This block closes the far end of a linear stage's base channel. It supports the screw's free end and takes the end stop. Datums: the base's end face, the centreline and the mounting face.

- Ground rail faces 23 mm either side; channel floor at height 8 mm, 6.5 mm thick, reachable from below.
- Bearing 26 x 8 mm at height 41.5 mm, 1 to 9 mm inside the end face; it must slide axially.
- Buffer with M6 x 10 stud at height 20 mm, seated 21 mm inside. It pushes outward with up to 8.5 kN.
- Side covers: inner faces at 26 mm, stepping in to 23 mm above height 51.3 and 19.2 mm above 58.6. Each takes an M3 screw 5 mm inside, at height 43.5 mm.
- Dust strip at height 61.3 mm, with M3 screws 5 mm inside and 16 mm either side.
- 1,500 a year.

The bearing must line up with the guide, so the block locates on it: 45.97 mm wide between the rail faces, standing on the floor. It is milled from 6061-T6, with outline, step and bearing seat cut in one set-up.

Below height 26 mm it is a foot 21 mm long, which brings the buffer to its place. Above, only a 10 mm wall remains. The 26 mm bore runs right through it, so the bearing can slide.

Two M5 screws through the foot hold it down, but by friction they resist only about 2 x 5 kN x 0.15 = 1.5 kN. Two 5 mm dowels, pressed in from below, therefore carry the 8.5 kN: 8,500 / (2 x 5 x 6.5) = 131 MPa in the floor. Their holes are reamed through floor and block together, with the block screwed down between the rails, so that they line up.

The upper part narrows to 37.8 mm to clear the covers' steps, and ends at the strip's height with its M3 threads.

CAD program (CadQuery, mm):

```python
"""Far block."""

import cadquery as cq

PX = (1, 0, 0)
UP = (0, 0, 1)
DOWN = (0, 0, -1)
SIDES = (-1, 1)
PITCH = {3: 0.5, 6: 1.0}
CLEAR = {5: 5.5}
LEAD_IN, BORE_LEAD_IN, EDGE_BREAK = 0.3, 0.5, 0.4
FIT_PLAY = 0.03  # comes off the block's width between the rail faces
DOWEL_PRESS = 0.02


def both_sides(half):
    """A whole outline from the corners (u, v, radius) of its +u half."""
    return half + [(-c[0], *c[1:]) for c in reversed(half)]


AXIS_Z = 41.5
RAIL_FACE_Y = 23
BASE_HALF = 40
FLOOR_Z = 8
SIDE_Y = 28
SIDE_WALL = 2
STRIP_Z = 61.3
FLANGE_Y = 19.2
END_FIX_X = 5
SIDE_SCREW_Z = 43.5
CLAMP_SCREW_Y = 16
FOOT_L, FOOT_Z, FLANGE_PLAY = 21, 26, 0.3  # the foot carries the buffer
PILOT_HALF = RAIL_FACE_Y - FIT_PLAY / 2  # the block fits between the rails' ground faces and stands on the channel's floor
BUFFER_STUD_D = 6
BUFFER_STUD = 10
BUFFER_Z = 20
BOSS_OUTLINE = both_sides([(PILOT_HALF, FLOOR_Z, 2.5), (PILOT_HALF, 35, 7), (SIDE_Y - SIDE_WALL, 39.5, 2),
                           (SIDE_Y - SIDE_WALL, 47.4, 2), (FLANGE_Y - FLANGE_PLAY, 54.5, 7), (FLANGE_Y - FLANGE_PLAY, STRIP_Z, 1)])

FAR_WALL, FAR_BEARING, FAR_SCREW_X, FAR_SCREW_Y = 10, (10, 26, 8), -15.5, 16
FAR_DOWEL_D = 5
FAR_DOWEL_X = -14
FAR_DOWEL_Y = 8


def bore(body, points, way, d, depth, lead_in=0.0):
    """Bores from their mouths along way, with an optional 45 degree lead-in."""
    for point in points:
        mouth = cq.Plane(origin=point, normal=way)
        body = body.cut(cq.Workplane(mouth).circle(d / 2).extrude(depth))
        if lead_in:
            body = body.cut(cq.Workplane(obj=cq.Solid.makeCone(
                d / 2 + lead_in, d / 2, lead_in, cq.Vector(*point), cq.Vector(*way))))
    return body


def tap(body, points, way, d, depth):
    """Tapped holes, with the tapping drill run two pitches deeper."""
    body = bore(body, points, way, d, depth, LEAD_IN)
    return bore(body, points, way, d - PITCH[d], depth + 2 * PITCH[d])


block = cq.Workplane("YZ").polyline([c[:2] for c in BOSS_OUTLINE]).close().extrude(-FOOT_L)
for y, z, radius in BOSS_OUTLINE:
    block = block.edges(cq.selectors.NearestToPointSelector((-FOOT_L / 2, y, z))).fillet(radius)
block = block.faces(">X").edges().chamfer(EDGE_BREAK)
block = block.faces("<X").edges().chamfer(BORE_LEAD_IN)

block = block.cut(
    cq.Workplane("XY", origin=(-FAR_WALL, 0, FOOT_Z))
    .box(FOOT_L, 2 * BASE_HALF, STRIP_Z, centered=(False, True, False))
    .translate((-FOOT_L, 0, 0))
)
block = bore(block, [(-FAR_WALL, 0, AXIS_Z)], PX, FAR_BEARING[1], FAR_WALL, BORE_LEAD_IN)

# Foot screws, dowels and buffer
block = bore(block, [(FAR_SCREW_X, i * FAR_SCREW_Y, FOOT_Z) for i in SIDES], DOWN, CLEAR[5], FOOT_Z - FLOOR_Z)
block = bore(block, [(FAR_DOWEL_X, i * FAR_DOWEL_Y, FLOOR_Z) for i in SIDES], UP,
             FAR_DOWEL_D - DOWEL_PRESS, FOOT_Z - FLOOR_Z, LEAD_IN)
block = tap(block, [(-FOOT_L, 0, BUFFER_Z)], PX, BUFFER_STUD_D, BUFFER_STUD + 2)

# Tapped holes for the side covers and a strip clamp
block = tap(block, [(-END_FIX_X, i * CLAMP_SCREW_Y, STRIP_Z) for i in SIDES], DOWN, 3, 7.5)
for i in SIDES:
    block = tap(block, [(-END_FIX_X, i * (SIDE_Y - SIDE_WALL), SIDE_SCREW_Z)], (0, -i, 0), 3, 7)

result = block
```
